Between the bearing and the worm wheel on a rotary table's tilt shaft, this part must clamp the bearing's inner ring and fix the wheel's place along the axis. From the bearing's end face the wheel's face stands 14 mm away; the shaft there is 70 mm in diameter with a 0.5 mm fillet at its shoulder, the inner ring spans 120 to 148.8 mm, the outer ring starts at 149.4 mm and stands still, and twelve M8 screws on a 95 mm circle pass from the wheel into the shaft, each pulling with 900 / (12 x 0.15 x 0.0475) = 10.5 kN to carry the tilt brake's 900 N m. The wheel also carries a brake disc that must run 0.05 mm from the housing's face, so the 14 mm has to be corrected to suit each of the 30 tables built a year; the part turns with the shaft, in gear oil.

The 0.05 mm brake gap adds up the errors of bearing, wheel and housing. It is cheapest to correct on a plain ring, so the collar is turned from C45 and both faces are ground, which also keeps them parallel, to about 14 mm as measured at assembly.

Its outside diameter is 133 mm. That bears on the inner ring over about 5 mm of width and stays 8 mm clear of the standing outer ring. The screws' 12 x 10.5 = 126 kN spread over some 2150 mm² there, or 59 N/mm².

The bore of 70.1 mm slides over the shaft, and its 0.5 mm chamfers clear the fillet, which would otherwise hold the collar off the bearing. Twelve 9 mm holes on 95 mm let the wheel's screws through, so the same screws clamp wheel, collar and bearing.

CAD program (build123d, mm):

```python
"""Tilt collar."""

from math import atan, cos, degrees, pi, radians, sin, tan
from typing import NamedTuple
from build123d import *

PZ = (0, 0, 1)
NZ = (0, 0, -1)
CUT = Mode.SUBTRACT
STANDING = (Align.CENTER, Align.CENTER, Align.MIN)
G18, G38, UNF34 = 9.73, 16.66, 19.05  # ISO 228 G1/8 and G3/8; 3/4-16 UNF
PITCH = {3: 0.5, 4: 0.7, 5: 0.8, 6: 1, 8: 1.25, 10: 1.5, 12: 1.75, 16: 1.5, 32: 1.5, G18: 0.907, G38: 1.337, UNF34: 1.588}
CLEARANCE = {3: 3.4, 4: 4.5, 5: 5.5, 6: 6.6, 8: 9, 10: 11, 12: 13.5}
COUNTERBORE = {4: 8, 5: 10, 6: 11, 8: 14, 10: 18, 12: 20}


class Holes(NamedTuple):
    """Like holes: their mouths, the drill's way, and a counterbore's (diameter, depth). With a pitch they are tapped."""

    places: list
    along: tuple
    d: float
    depth: float
    pitch: float = 0
    counterbore: tuple = ()
    ream: bool = False  # H7: reamed, or bored
    lead_in: float = 0
    slope: float = 45  # of the lead-in, to the hole's axis


def tapped(places, along, d, depth):
    return Holes(places, along, d, depth, PITCH[d])


def clear(places, along, screw, depth, sunk=0):
    return Holes(places, along, CLEARANCE[screw], depth, counterbore=(COUNTERBORE[screw], sunk) if sunk else ())


def reamed(places, along, d, depth):
    return Holes(places, along, d, depth, ream=True)


def polar(r, angle):
    return r * cos(radians(angle)), r * sin(radians(angle))


def circle(d, n, start=0):
    return [polar(d / 2, start + 360 * k / n) for k in range(n)]


def on(axis, level, points):
    """Points of a face across that axis, as places: X takes (y, z), Y takes (x, z), Z takes (x, y)."""
    return [{"X": (level, u, v), "Y": (u, level, v), "Z": (u, v, level)}[axis] for u, v in points]


def outline(corners):
    with BuildSketch() as sketch:
        Polygon(*[corner[:2] for corner in corners], align=None)
        for u, v, *radius in corners:
            if any(radius):
                fillet(sketch.vertices().sort_by_distance((u, v, 0))[0], radius[0])
    return sketch.sketch


def turned(profile, mode=Mode.ADD):
    """Revolves corners (diameter, z), which may have a radius, about the open part's z axis."""
    revolve(Plane.XZ * outline([(d / 2, *rest) for d, *rest in profile]), Axis.Z, mode=mode)


def stepped(start, steps, bore=0, edge=0.5):
    """The profile of a shaft from steps (diameter, end), with both ends chamfered."""
    profile, z = [], start
    for d, end in steps:
        profile, z = profile + [(d, z), (d, end)], end
    first, last = steps[0][0], steps[-1][0]
    return [(bore, start), (first - 2 * edge, start), (first, start + edge), *profile[1:-1], (last, z - edge), (last - 2 * edge, z), (bore, z)]


def drill(*groups):
    """Cuts holes in the open part. The drill goes two pitches deeper than the tap."""
    for holes in groups:
        with Locations(*[Plane(place, z_dir=holes.along) for place in holes.places]):
            Cylinder(holes.d / 2, holes.depth, align=STANDING, mode=CUT)
            if holes.pitch:
                Cylinder(round(holes.d - holes.pitch, 1) / 2, holes.depth + 2 * holes.pitch, align=STANDING, mode=CUT)
            if holes.counterbore:
                Cylinder(holes.counterbore[0] / 2, holes.counterbore[1], align=STANDING, mode=CUT)
            if holes.lead_in:
                Cone(holes.d / 2 + holes.lead_in, holes.d / 2 - holes.lead_in, 2 * holes.lead_in / tan(radians(holes.slope)), align=STANDING, mode=CUT)


ROOT_R = 0.5  # in the corners of shoulders, key seats and keyways
CRADLE_TOP = 19


class Ring(NamedTuple):
    """A bearing or a shaft seal."""

    bore: float
    d: float
    width: float
    dust_lip: bool = False

    @property
    def seat(self):
        """The k5 shaft that a bearing is pressed onto."""
        return round(self.bore + 0.01, 2)

    @property
    def slip_seat(self):
        """The g5 shaft for a bearing that comes preloaded, and is held by its faces."""
        return round(self.bore - 0.02, 2)


SPINDLE_BEARING = Ring(100, 140, 16)
TILT_BEARING = Ring(120, 180, 25)
TIGHT = 0.01  # pull dowels and hardened pins are m6 in N7 holes, and slide into what comes off them
WORM_FRICTION = 0.05  # running in oil; at rest it is twice that, and both worms lock


class WormSet(NamedTuple):
    """A single-start, right-hand, dual-lead worm and its throated wheel. Shifting the worm along its axis sets the backlash."""

    module: float
    teeth: int
    worm_d: float
    width: float
    floating: float  # from the mesh to the floating bearing's shoulder
    taper: float = 0.03  # the thread thickens by so much a millimetre toward +z
    setback: float = 0  # its thrust bearings and their cartridge stand so much nearer to the mesh

    @property
    def turned_round(self):
        return self._replace(taper=-self.taper)

    @property
    def tip_d(self):
        return self.worm_d + 2 * self.module

    @property
    def root_d(self):
        return self.worm_d - 2.5 * self.module

    @property
    def throat_r(self):
        return self.worm_d / 2 - self.module

    @property
    def wheel_d(self):
        return round(self.module * (self.teeth + 3.6))

    @property
    def centres(self):
        return (self.module * self.teeth + self.worm_d) / 2

    @property
    def lead(self):
        return pi * self.module

    @property
    def lead_angle(self):
        return degrees(atan(self.module / self.worm_d))

    @property
    def efficiency(self):
        return tan(radians(self.lead_angle)) / tan(radians(self.lead_angle) + atan(WORM_FRICTION))

    def flank_lead(self, side):
        return self.lead * (1 - side * self.taper / 2)

    def flank(self, side, r, turns):
        """The z of the groove's upper (1) or lower (-1) flank at that radius, so many turns from the mesh."""
        return side * (self.lead / 4 + (r - self.worm_d / 2) * tan(radians(PRESSURE_ANGLE))) + turns * self.flank_lead(side)


TILT_SET = WormSet(3, 48, 35, 30, 70)
PRESSURE_ANGLE = 20
TILT_MESH = 56  # from the drive housing's face


class Brake(NamedTuple):
    bore: float  # the ring piston runs between the housing's bore and the cover's boss
    boss: float
    rim: float  # inside diameter of the face that pinches the disc
    cover_d: float
    cover_screws: list
    hub_d: float
    hub_screws: list
    shaft_d: float
    torque: float

    @property
    def land(self):
        """The piston rests on the cover within this diameter, and oil gets behind the rest of it."""
        return self.boss + 10

    @property
    def piston_circle(self):
        return self.rim - 2 - BACKING_WIDTH

    @property
    def boss_circle(self):
        return self.piston_circle - 2 * (BACKING_WIDTH + SPRING_SPAN)

    @property
    def boss_screws(self):
        return circle(self.boss_circle, SPRING_SCREWS)

    @property
    def boss_dowels(self):
        return circle(self.boss_circle, BOSS_DOWELS, 180 / SPRING_SCREWS)

    @property
    def ledge(self):
        """Inside diameter of the piston's ledge, on which the spring disc lies."""
        return self.piston_circle - BACKING_WIDTH - 2 * CLAMP_R

    @property
    def piston_screws(self):
        return circle(self.piston_circle, SPRING_SCREWS, 180 / SPRING_SCREWS)

    @property
    def cover_holes(self):
        return clear(on("Z", -BRAKE_COVER_T, self.cover_screws), PZ, 6, BRAKE_COVER_T, sunk=5)

    @property
    def boss_taps(self):
        return tapped(on("Z", PISTON_FRONT, self.boss_screws), NZ, SPRING_SCREW, 7)

    @property
    def boss_dowel_holes(self):
        return reamed(on("Z", PISTON_FRONT, self.boss_dowels), NZ, BOSS_DOWEL_D - TIGHT, BOSS_DOWEL_SUNK + 0.5)

    @property
    def spring_dowel_holes(self):
        return reamed(on("Z", 0, self.boss_dowels), PZ, BOSS_DOWEL_D + 2 * TIGHT, SPRING_T)

    @property
    def piston_taps(self):
        return tapped(on("Z", PISTON_LEDGE, self.piston_screws), NZ, SPRING_SCREW, 7)

    def hub_holes(self, start, end):
        return clear(on("Z", start, self.hub_screws), PZ, 8, end - start)


TILT_BRAKE = Brake(192, 112, 178, 220, circle(206, 12, 15), 112, circle(95, 12), 70, 900)
BRAKE_COVER_T = 12
PISTON_BACK = 8
PISTON_FRONT = 22
SPRING_T = 0.8
SPRING_SPAN = 22
BACKING_WIDTH = 12
CLAMP_R = 1  # on the two edges that the brake's spring disc bends over: the inner backing's and the piston's ledge's
SPRING_SCREW, SPRING_SCREWS = 5, 12  # size and count on each ring
BOSS_DOWELS = 6
BOSS_DOWEL_D = 5
BOSS_DOWEL_SUNK = 7
SPRING_PRELOAD = 0.2  # the piston's ledge stands this far above the boss, and dishes the flat spring disc
PISTON_LEDGE = PISTON_FRONT + SPRING_PRELOAD - PISTON_BACK
BEARING_H = 1
BEARING_TOP = BEARING_H + SPINDLE_BEARING.width
COLLAR_PLAY = 0.1
RING_SPIGOT = CRADLE_TOP - BEARING_TOP
TILT_BEARING_END = RING_SPIGOT + TILT_BEARING.width
TILT_COLLAR_D = 133

height = TILT_MESH - TILT_SET.width / 2 - TILT_BEARING_END
with BuildPart() as collar:
    turned(stepped(0, [(TILT_COLLAR_D, height)], TILT_BRAKE.shaft_d + COLLAR_PLAY))
    chamfer(collar.edges().filter_by(GeomType.CIRCLE).sort_by(SortBy.RADIUS)[:2], ROOT_R)
    drill(TILT_BRAKE.hub_holes(0, height))

result = collar.part
```
